We need 200,000 junction boxes a year for the middle of a solar panel's rear glass. Datum: the glass face and the centre of its 12 mm hole, through which two ribbon tails rise.

- The box is bedded on 1 mm of silicone.
- Two copper plates, 0.8 mm thick and 43 mm wide, lie 4 mm up, from 1.5 to 46 mm either side of centre. Each has 3 mm holes at 28 mm, ±16 mm across.
- A diode bridges them 12 mm to one side, 10.2 mm wide, top 9.3 mm up. Seen from behind the panel with its plus end to the right, that side is above centre and the cathode points right. Plates and diode come soldered together and must not go in reversed.
- Potting fills to 12 mm.
- The lid, 100 x 50 mm, lies 15 mm up. Its tongue is 95.6 x 45.6 mm and 2.5 mm deep. Four 8 mm hooks, 56 mm apart, have outer faces 27.2 mm from the centreline and 0.8 mm barbs 8.5 mm below the lid.

Only a tool may open it. Live metal: 10.4 mm along joints from any touchable surface. Outdoors, 25 years, 1500 V, IP68.

A tub full of small supports, at this volume, is a job for injection moulding; flame-retardant polycarbonate suits the voltage. Walls are 2 mm with 1° of draft.

Four 1 mm feet set the silicone's thickness, and a 13 mm window clears the glass hole. Four posts, staked over the copper plates, hold them on seats 3 mm above the box's underside. A rib under each plate supports it nearer the solder joints, because the posts stand 26.5 mm from its inner edge.

The 14 mm height holds the potting with 0.5 mm left below the lid's tongue. From a plate's edge, up the wall and over the rim, is about 13 mm, above the 10.4 mm asked.

Each hook drops into a guard and catches under a step; a 3.5 mm slot admits only a small screwdriver. The space below the step is open underneath, so the mould needs no slides.

A fin between the plates, opposite the diode's place, blocks the plates and diode if they are turned end for end. A lug on the plus end keys the box in its placing jig.

CAD program (CadQuery, mm):

```python
"""Middle box. A fin between the terminals bars a reversed diode; a lug on the plus end keys the box in its placing jig.

z = 0 is the box's underside, 1 mm above the glass; +x is the plus end, +y the diode's side.
The posts are drawn as staked; housing(staked=False) gives them as moulded.
"""

import cadquery as cq
from math import radians, tan

LEAD_IN = 0.6
BED_T, FOOT_D, FOOT_INSET = 1, 3, 8  # feet set the silicone between box and glass
BOX_L, BOX_W, BOX_H, BOX_R, WALL, FLOOR_T, DRAFT = 100, 50, 14, 5, 2, 1.5, 1
LEAN = tan(radians(DRAFT))
WINDOW_D = 13
ROOT_R = 0.6
SEAT_Z, SEAT_D, RIB_X, RIB_T, RIB_L = 3, 4.5, 15, 1.2, 26  # under the terminals
POST_X, POST_Y, POST_D, HEAD_D, HEAD_H = 28, 16, 2.5, 4.5, 1.2
PLAY = 0.2
HOOK_PITCH = 56
HOOK_L = 8.5
HOOK_W = 8
HOOK_T = 1.2
BARB = 0.8
HOOK_Y = BOX_W / 2 + PLAY + BARB + HOOK_T
GUARD_T, DRIVER_W = 1.6, 3.5  # round each hook, with a slot for a 3 mm screwdriver
TERMINAL_T = 0.8
POST_HOLE_D = POST_D + 0.5
TERMINAL_TOP = SEAT_Z + TERMINAL_T
DIODE_W = 10.2
DIODE_H = 4.5
DIODE_Y = 12


def tub(inset, floor, radius=0):
    """The box's outline, drafted from the rim down to a floor."""
    outline = (
        cq.Sketch()
        .rect(BOX_W - 2 * inset, BOX_L - 2 * inset)
        .vertices()
        .fillet(BOX_R - inset)
    )
    block = (
        cq.Workplane("YX", origin=(0, 0, BOX_H))
        .placeSketch(outline)
        .extrude(BOX_H - floor, taper=DRAFT)
    )
    if radius:
        block = block.faces("<Z").edges().fillet(radius)
    return block


def hook_guard():
    """A pocket on the wall that hides a hook. The barb catches under its step, where only a screwdriver reaches it."""
    wall, step, room = BOX_W / 2, BOX_H - HOOK_L + PLAY, HOOK_W + 2 * LEAD_IN
    mouth = HOOK_Y + PLAY
    y0, y1 = wall - WALL / 2, mouth + BARB + PLAY + GUARD_T
    guard = (
        cq.Workplane("YX", origin=(0, (y0 + y1) / 2, BOX_H))
        .rect(y1 - y0, room + 2 * GUARD_T)
        .extrude(BOX_H, taper=DRAFT)
    )
    # each opening widens downwards, from the given size at height z
    for z, width, y0, y1 in (
        (BOX_H, room, wall - WALL, mouth),
        (step, room + 2 * LEAN * (BOX_H - step), wall, mouth + BARB + PLAY),
        (step, DRIVER_W, wall, BOX_W),
    ):
        spread = 2 * LEAN * z
        guard = guard.cut(
            cq.Workplane("XY", origin=(0, (y0 + y1) / 2, 0))
            .rect(width + spread, y1 - y0 + spread)
            .extrude(z, taper=DRAFT)
        )
    return guard


def housing(staked):
    """A tub on four feet, with a window for the tails, and ribs and posts for the terminals."""
    post = [(POST_HOLE_D, SEAT_Z, TERMINAL_T, 0), (HEAD_D, TERMINAL_TOP, HEAD_H, DRAFT)]
    if not staked:
        tall = sum(height * (d / POST_D) ** 2 for d, _, height, _ in post)
        post = [(POST_D, SEAT_Z, tall, DRAFT), (POST_D - 2 * tall * LEAN, SEAT_Z + tall, LEAD_IN, 45)]

    box = tub(0, 0).cut(tub(WALL, FLOOR_T, ROOT_R))
    box = box.newObject(box.faces(">Z").val().innerWires()).edges().chamfer(LEAD_IN)

    guard = hook_guard()
    for angle in (0, 180):
        for x in (-HOOK_PITCH / 2, HOOK_PITCH / 2):
            box = box.union(guard.translate((x, 0, 0)).rotate((0, 0, 0), (0, 0, 1), angle))

    box = box.cut(cq.Workplane("XY").circle(WINDOW_D / 2).extrude(FLOOR_T))
    box = box.union(
        cq.Workplane("YX")
        .rarray(BOX_W - 2 * FOOT_INSET, BOX_L - 2 * FOOT_INSET, 2, 2)
        .circle(FOOT_D / 2)
        .extrude(BED_T, taper=DRAFT)
    )
    box = box.union(
        cq.Workplane("XY", origin=(0, 0, FLOOR_T))
        .pushPoints([(-RIB_X, 0), (RIB_X, 0)])
        .rect(RIB_T, RIB_L)
        .extrude(SEAT_Z - FLOOR_T, taper=DRAFT)
    )
    for d, z, height, taper in [(SEAT_D, FLOOR_T, SEAT_Z - FLOOR_T, DRAFT), *post]:
        box = box.union(
            cq.Workplane("XY", origin=(0, 0, z))
            .rarray(2 * POST_X, 2 * POST_Y, 2, 2)
            .circle(d / 2)
            .extrude(height, taper=taper)
        )
    return box


staked = True

plain = housing(staked)
fin = (
    cq.Workplane("XY", origin=(0, -DIODE_Y, FLOOR_T))
    .rect(FLOOR_T, DIODE_W)
    .extrude(TERMINAL_TOP + DIODE_H - FLOOR_T, taper=DRAFT)
)
lug = (
    cq.Workplane("YX", origin=((BOX_L + WALL) / 2, 0, BOX_H))
    .rect(WALL, 2 * WALL)
    .extrude(BOX_H, taper=DRAFT)
)

result = plain.union(fin).union(lug)
```
